- Track wheel for a pool robot; the same wheel serves all four corners. 80,000 a year.
- Datum: its axis, with z = 0 at the inner face.
- Fixed bush: 18.4 mm across from z = 0, 18.1 at 14.7; then 15.7, narrowing to 15.4 at 27.7, where a 21 mm disc closes it.
- Drive: a 13-tooth pinion, module 2, 20°, z 0 to 12, then a 19.2 mm collar to z 14.2, axis 27 mm away. The wheel turns the same way, 3.08 times slower.
- Track: two rows of teeth, z 0.4 to 14.1 and 17.9 to 32, pitch 9.7 when fitted, 2.1 high, 4.4 wide at the foot, the rows half a pitch apart. The wheel must also keep it from running off.
- Axle about 53 mm above the floor; track 5.7 mm thick over its outer ribs, 2.7 between them.
- Peak torque 4 N m; track tension 27 N at rest.
- A cover lies at z 34.
- Runs wet, with sand, without grease.

A pinion only 27 mm away that turns the wheel the same way calls for an internal gear: 13 × 3.08 = 40 teeth, cut into the inner side of the rim. The peak tooth force is 4 N m / 40 mm = 100 N.

POM suits gear teeth and runs wet on a plastic bush without grease. Injection moulding forms both sets of teeth at once.

Outside are two rows of 32 teeth each, half a pitch apart, to match the track. Between them a 3 mm ring runs in the track's gap with 0.4 mm a side and guides it. The ring's radius is 47.9 mm.

The pinion pushes at z 0 to 12, well inboard of the web. The hub therefore runs on through the ring gear and bears on two lands, about 14.5 and 12 mm long, with 0.1 mm of play a side. With the outer land alone, that force would overhang the bearing and tilt the teeth. A 2.2 mm web with six ribs and six windows joins hub and rim.

The part in build123d (millimetres):

```python
"""Wheel. z = 0 is the inner face, where the ring gear opens."""

from math import acos, atan2, cos, degrees, hypot, pi, radians, sin, tan
from build123d import *

SUB = Mode.SUBTRACT
SIDES = (-1, 1)
DRAFT = 1
CORNER_R = 1.2
ROOT_R = 0.6
FINE_DRAFT = tan(radians(0.6))  # on the teeth and the hub's bores
SNUG = 0.1
TRACK_R = 47.3
COG_H, WHEEL_COGS = 2.1, 32
WHEEL_R = TRACK_R + 0.6
WHEEL_X, WHEEL_W, WEB = 142.6, 32, (14.9, 17.1)
GUIDE = (14.5, 17.5)  # the wheels' guide ring, from their inner face
MODULE = 2
RING_TEETH = 40
BACKLASH = 0.2
INNER_LAND_R = 9.2
STUB_END = 170.3
BUSH_R = 8
END_PLAY = 0.2
HUB_L = STUB_END - END_PLAY - WHEEL_X


def polar(r, angle, x=0, y=0):
    return x + r * cos(radians(angle)), y + r * sin(radians(angle))


def rod(start, end, r, draft=0):
    """A round pin of radius r at its start, which narrows by the draft."""
    way = Vector(end) - Vector(start)
    plane = Plane(start, z_dir=way)
    if draft:
        return Solid.make_cone(r, r - way.length * tan(radians(draft)), way.length, plane)
    return Solid.make_cylinder(r, way.length, plane)


def polygon(points, plane=Plane.XY):
    return Face(Wire.make_polygon([plane.from_local_coords(p) for p in points]))


def half_section(*points):
    return polygon(points, Plane.XZ)


def tangents(circles):
    """The outward normal of the straight that leaves each circle, going round anticlockwise."""
    return [degrees(atan2(b[1] - a[1], b[0] - a[0]) - acos((a[2] - b[2]) / hypot(b[0] - a[0], b[1] - a[1])))
            for a, b in zip(circles, circles[1:] + circles[:1])]


def wrap(circles, grow=0, plane=Plane.XY):
    """The outline of arcs and straights round circles (u, v, r); a negative radius is an inside corner."""
    normals, edges = tangents(circles), []
    spot = lambda c, angle: plane.from_local_coords(polar(c[2] + grow, angle, *c[:2]))
    for k, c in enumerate(circles):
        come, leave = normals[k - 1], normals[k]
        turn = (leave - come) % 360 - 360 * (c[2] < 0)
        edges.append(Edge.make_three_point_arc(spot(c, come), spot(c, come + turn / 2), spot(c, leave)))
        edges.append(Edge.make_line(spot(c, leave), spot(circles[(k + 1) % len(circles)], leave)))
    return Wire(edges)


def tapered(circles, start, end, grow=0, draft=DRAFT, plane=Plane.XY):
    """A wrapped outline drawn from one height to another, narrowing by the draft."""
    less = abs(end - start) * tan(radians(draft))
    return Solid.make_loft([wrap(circles, grow, plane.offset(start)), wrap(circles, grow - less, plane.offset(end))], True)


def blend(builder, r):
    """Rounds the edges in which the last feature meets the rest of the piece."""
    fillet(builder.edges(Select.NEW), r)


def eased(body, r, end=-1, axis=Axis.Z):
    """The body with the rim of one end rounded: its last (-1) or first (0) along the axis."""
    return body.fillet(r, body.faces().sort_by(axis)[end].edges())


def toothed(count, root, tip, flank, z):
    """A wheel's outline with a tooth on +x. flank: (radius, half angle) at the foot, the middle and the top of a tooth's side."""
    edges, step = [], 360 / count
    spot = lambda r, angle: Vector(*polar(r, angle), z)
    foot, top = flank[0][1], flank[-1][1]
    for a in (k * step for k in range(count)):
        for s in SIDES:
            side = [spot(r, a + s * half) for r, half in flank][::-s]
            run = [Edge.make_three_point_arc(*side) if len(side) == 3 else Edge.make_line(*side)]
            if flank[0][0] > root:
                run.insert(s > 0, Edge.make_line(*[spot(root, a + s * foot), spot(flank[0][0], a + s * foot)][::-s]))
            edges += run
            if s < 0:
                edges.append(Edge.make_three_point_arc(spot(tip, a - top), spot(tip, a), spot(tip, a + top)))
        edges.append(Edge.make_three_point_arc(spot(root, a + foot), spot(root, a + step / 2), spot(root, a + step - foot)))
    return Wire(edges)


def gear(teeth, root, tip, thicker, start, end):
    """Involute teeth of 20 degrees, which narrow from start to end by their draft."""
    pitch = MODULE * teeth / 2
    base = pitch * cos(radians(20))
    involute = lambda r: tan(acos(base / r)) - acos(base / r)
    outlines = []
    for z in (start, end):
        less = abs(z - start) * FINE_DRAFT
        low, high = max(base, root - less), tip - less
        half = lambda r: degrees((pi * MODULE / 2 + thicker - 2.2 * less) / (2 * pitch) + involute(pitch) - involute(r))
        outlines.append(toothed(teeth, root - less, high, [(r, half(r)) for r in (low, (low + high) / 2, high)], z))
    return Solid.make_loft(outlines, True)


def cogs(start, end):
    """The wheel's outer teeth, which narrow from start to end by their draft."""
    outlines = []
    for z in (start, end):
        less = abs(z - start) * FINE_DRAFT
        root, tip = TRACK_R - COG_H - 0.1 - less, WHEEL_R - less
        outlines.append(toothed(WHEEL_COGS, root, tip, [(root, degrees((1.95 - less) / root)), (tip, degrees((1.6 - less) / tip))], z))
    return Solid.make_loft(outlines, True)


def land(r, x):
    """The radius at x of a bore that is r at the wheel's inner face, and narrows outward by its draft. x counts from the robot's middle; the inner face lies at WHEEL_X."""
    return r - (x - WHEEL_X) * FINE_DRAFT


def hub_section():
    """The hub's outer length, from the web on; heights count from the wheel's inner face."""
    end, bore = HUB_L, BUSH_R + SNUG
    return half_section((bore + 0.3, WEB[0]), (BUSH_R + 2.4, WEB[0]), (BUSH_R + 2.2, end), (land(bore, WHEEL_X + end), end), (land(bore, WHEEL_X + WEB[0] + 0.45), WEB[0] + 0.45))


ring = MODULE * RING_TEETH / 2
with BuildPart() as wheel:
    add([cogs(GUIDE[0], 0), cogs(GUIDE[1], WHEEL_W).moved(Rot(Z=180 / WHEEL_COGS))])
    add(rod((0, 0, GUIDE[0]), (0, 0, GUIDE[1]), WHEEL_R))
    add(gear(RING_TEETH, ring - 1.15, ring + 2.55, BACKLASH + 0.25, 0, WEB[0]), mode=SUB)
    add(eased(rod((0, 0, WEB[1]), (0, 0, WHEEL_W), ring + 2.4, -0.6), CORNER_R, 0), mode=SUB)
    add(rod((0, 0, 0), (0, 0, WHEEL_W), BUSH_R + 1), mode=SUB)
    revolve(hub_section(), Axis.Z)
    bore = INNER_LAND_R + SNUG  # the hub runs on through the ring gear
    revolve(half_section((bore + 0.4, 0), (bore + 1.8, 0), (bore + 1.96, WEB[0]), (land(bore, WHEEL_X + WEB[0]), WEB[0]), (land(bore, WHEEL_X + 0.4), 0.4)), Axis.Z)
    circles = wheel.edges().filter_by(GeomType.CIRCLE)
    fillet([e for e in circles if e.is_closed and BUSH_R + 2 < e.radius < BUSH_R + 4 and WEB[0] - 0.1 < e.center().Z < WEB[1] + 0.1], CORNER_R)
    # spokes and windows
    with PolarLocations(0, 6):
        add(tapered([(BUSH_R + 1.8, 0, 0.9), (ring + 2.6, 0, 0.9)], WEB[1] - 0.5, WEB[1] + 6, 0, DRAFT))
    blend(wheel, ROOT_R)
    with BuildSketch(Plane.XY.offset(WEB[0])):
        with PolarLocations(29, 6, 30):
            Circle(7)
    extrude(amount=WEB[1] - WEB[0], mode=SUB)

result = wheel.part
```
